- Carries torque from the driven side of a lift to the far side, so that two rams rise together.
- Each end sits in a clamping coupling with a bore of 40 mm, 45 mm deep. The mouths of the two bores face each other 1,780 mm apart. Keep 1 mm free at each bore's floor.
- The part must turn freely in both bores until the rams are level, and is then clamped at any angle.
- Torque: 42 N m all the time from the weight, 130 N m at peaks, 260 N m if the far ram jams; up to 150 rpm.
- The far pinion, of 30 mm pitch radius, may lag by less than 1 mm at normal peaks through this part's twist.
- One for each machine, 12 machines a year.

Twist decides this shaft. The couplings set the outside at 40 mm and the length at 1,780 + 2 x 44 = 1,868 mm, which leaves the wall and the steel to choose.

With a 5 mm wall, 130 N m twists the tube by about 1.0 degree, or 0.5 mm at the pinion. The shear stress is only 15 MPa, or 30 in a jam. A solid bar would be 1.5 times as stiff but weigh 18 kg instead of 8, and it would have to be held up while both couplings are closed.

I use precision tube of S355 strength (E355 to EN 10305-1). Drawn to 40 mm, its outside may be 0.15 mm over or under, so it could jam in the clamping bores or be gripped on a narrow strip only. It is therefore bought as 42 x 6 and centreless ground to 40 h7, which leaves the 5 mm wall. It is sawn to length and has no keyway or hole, since any angle must be possible. The middle is painted and the ends stay bare for the clamps.

The part in OpenSCAD (millimetres):

```openscad
// Lift tube.

$fn = 96;

MID_Y = 1450;
PLATE_T = 12;
GROUND = 0.5;  // what the wheel takes off a face
INNER_Y = 190;
CHEEK_W = 200 - 2 * GROUND;
SHAFT_TUBE = 40;
SHAFT_WALL = 5;
SHELL_L = 114;
SHELL_HUB = 45;
SHELL_GAP = 1;
Z_SHELL_AT = CHEEK_W + PLATE_T + 45;
Z_TUBE_L = 2 * (MID_Y - INNER_Y - Z_SHELL_AT - SHELL_L + SHELL_HUB - SHELL_GAP);

module ring_section(outside, inside) {
    difference() {
        circle(d = outside);
        circle(d = inside);
    }
}

linear_extrude(height = Z_TUBE_L, center = true)
    ring_section(SHAFT_TUBE, SHAFT_TUBE - 2 * SHAFT_WALL);
```
